A switchgear cabinet with a welded frame 1,600 mm high needs a post at each of its two rear corners, between corner blocks that are 45 mm cubes. Measured from the post's outer corner and mid-height, four M6 screws of the back panel enter the rear face 16 mm in, at ±338 and ±655 mm; back and side panels press foam strips 18 mm wide on the two outer faces, from 24 mm in; side rails lie on a plane 45 mm inside the side face and shimmed panel lugs on one 45 mm inside the rear face, both held by 5.5 mm tapping screws 17.5 mm from the corner, at odd multiples of 12.5 mm from mid-height. Lifting the cabinet by two eyes pulls one post with 1,900 N; the plant room is dusty and splashed, and 600 posts are needed a year.

The outside has to seal and the inside has to take screws, so I fold an open section with two plain outer faces and two perforated lips. It is 1.5 mm galvanised DX51D, punched and folded to 45 x 45 mm, and 1,510 mm long to fit between the blocks.

With outer bends of 3 mm, each outer face is flat from 3 to 42 mm, which just takes the foam strip. The rear face has only four holes of 8.7 mm for M6 clinch nuts, because a thread in the sheet itself would have one and a half turns. They end 3.6 mm before the strip, so they lie on its wet side and open through the post into the cabinet: the back panel's screws must go in with thread sealant.

The lips have 4.3 mm holes at 25 mm pitch, in which the tapping screws cut their thread, with slots of 10 x 12.5 mm between them. All holes are symmetrical about mid-height, so the same post, turned end for end, fits the other corner.

At the weakest section, lifting gives 1,900 / ((138 − 25 − 8.7) × 1.5) = 12 MPa.

CAD program (FreeCAD, mm):

```python
"""Rear upright."""

import FreeCAD as App
import Part
from FreeCAD import Vector

BACK = Vector(0, 1, 0)
CLINCH = {5: (6.4, 8.7, 2), 6: (8.7, 11, 4)}  # shank, body, height
HEIGHT = 1600
SHEET = 1.5
FRAME_X = 490
PROFILE, LIP, LIP_ROW = 45, 28, 17.5  # section of the frame
GRID, GRID_SLOT, GRID_HOLE = 25, (10, 12.5), 4.3  # cabinet frame holes at 25
BACK_SCREW_X = 474
BACK_SCREW_Z = (-655, -338, 338, 655)


def round_corners(shape, corners, radius):
    """Fillet the upright edges that stand at these x, y places."""
    places = [Vector(x, y, 0) for x, y in corners]
    edges = [e for e in shape.Edges if any(e.CenterOfMass.distanceToPoint(p) < 0.01 for p in places)]
    return shape.makeFillet(radius, edges)


def folded(length):
    """Sheet folded to the section of the frame, with bends of the sheet's thickness as inside radius."""
    near, far = SHEET, PROFILE - SHEET
    outer = [(PROFILE, LIP), (PROFILE, 0), (0, 0), (0, PROFILE), (LIP, PROFILE)]
    inner = [(LIP, far), (near, far), (near, near), (far, near), (far, LIP)]
    points = [Vector(x, y, -length / 2) for x, y in outer + inner]
    section = Part.Face(Part.makePolygon(points + points[:1]))
    sheet = section.extrude(Vector(0, 0, length))
    sheet = round_corners(sheet, inner[1:-1], SHEET)
    return round_corners(sheet, outer[1:-1], 2 * SHEET)


def perforation(length):
    """Row of slots on the grid along the lip at y = 45, opposite the rear face on y = 0, with a screw hole between each two."""
    pairs = int((length / 2 - 12) // GRID)
    along, across = GRID_SLOT
    y, depth = PROFILE - 2 * SHEET, 3 * SHEET
    slots = [
        Part.makeBox(across, depth, along, Vector(LIP_ROW - across / 2, y, k * GRID - along / 2))
        for k in range(-pairs, pairs + 1)
    ]
    screws = [
        Part.makeCylinder(GRID_HOLE / 2, depth, Vector(LIP_ROW, y, (k + 0.5) * GRID), BACK)
        for k in range(-pairs, pairs)
    ]
    return slots + screws


def frame_profile(length):
    """The outer corner lies on the z axis. Two plain faces take the gaskets; two perforated lips face inward."""
    back = perforation(length)
    side = [tool.mirror(Vector(0, 0, 0), Vector(1, -1, 0)) for tool in back]
    return folded(length).cut(back + side)


upright = frame_profile(HEIGHT - 2 * PROFILE)
upright = upright.cut([
    Part.makeCylinder(CLINCH[6][0] / 2, 3 * SHEET, Vector(FRAME_X - BACK_SCREW_X, -SHEET, z), BACK)
    for z in BACK_SCREW_Z
])

result = upright
Part.show(result)
```
